A trigger in a hand-driven sealant gun is a channel with two cheeks. It needs two identical pins across it: one is its pivot in the frame, the other pushes the drive.

- The cheeks measure 19.5 mm over their outsides and stand 9.3 mm apart at the pivot, with 6 mm holes in line.
- The pivot pin runs in a 6 mm hole through a frame boss 8 mm wide, and takes up to 3,300 N.
- The drive pin pushes a hardened steel tail 7 mm wide, which slides on it at up to 3,000 N.
- The pins must stay in for good, and nothing may stand out more than 2 mm beyond the cheeks, where fingers pass.
- The cheeks are cast aluminium and must not be cracked or pinched together in fitting.
- Quantity: 100,000 a year.

A pin that must never come out, fitted 100,000 times a year, suits a semi-tubular rivet: cold headed in boron steel 23MnB4, with a tail that rolls over under light force.

The shank is 5.9 mm, for 0.1 mm of play in the holes. Taking the cheeks' inner faces as supports, 3,300 N on the 8 mm boss bends it with about 4,350 N·mm, or 215 MPa over 20.2 mm³. The middle is induction hardened against the sliding tail. The hollow end is never heated, so it stays soft enough to roll.

The 4 mm bore takes up only the last 1.5 mm of the 19.5 mm grip, plus a short cone, so the shank is solid wherever it bends. The head is 9 mm across and 1.8 mm high, and the rolled end 8.6 by 1.1 mm. Both stay within the 2 mm allowed.

The model, in CadQuery:

```python
"""Rivet."""

import cadquery as cq

TRIGGER_HALF = 9.75
RIVET_D = 5.9
RIVET_BORE = 4
RIVET_ROLL = 8.6
RIVET_ROLL_H = 1.1
GRIP = 2 * TRIGGER_HALF
RIVET_HEAD, RIVET_HEAD_H, RIVET_SOLID = 9, 1.8, GRIP - 1.5  # head and solid length


def outline(corners):
    """A flat face through (u, v) or (u, v, radius) corners."""
    points = [c[:2] for c in corners]
    sketch = cq.Sketch().polygon([*points, points[0]])
    for c in corners:
        if len(c) > 2:
            corner = cq.selectors.NearestToPointSelector((c[0], c[1], 0))
            sketch = sketch.vertices(corner).fillet(c[2]).reset()
    return sketch


def turned(corners):
    """A round body about z, from (r, z) or (r, z, radius) corners."""
    return cq.Workplane("XZ").placeSketch(outline(corners)).revolve(360, (0, 0, 0), (0, 1, 0))


def rivet_section(tail):
    """From the underside of the head, with the given hollow tail."""
    return [(0, -RIVET_HEAD_H), (RIVET_HEAD / 2 - 1.2, -RIVET_HEAD_H, 2), (RIVET_HEAD / 2, -0.8, 0.5), (RIVET_HEAD / 2, 0), (RIVET_D / 2, 0, 0.25),
            *tail, (RIVET_BORE / 2, RIVET_SOLID), (0, RIVET_SOLID - 1)]


top = GRIP + RIVET_ROLL_H

result = turned(rivet_section([(RIVET_D / 2, GRIP), (RIVET_ROLL / 2, GRIP), (RIVET_ROLL / 2, top, 0.9), (RIVET_BORE / 2, top, 1.2)]))
```
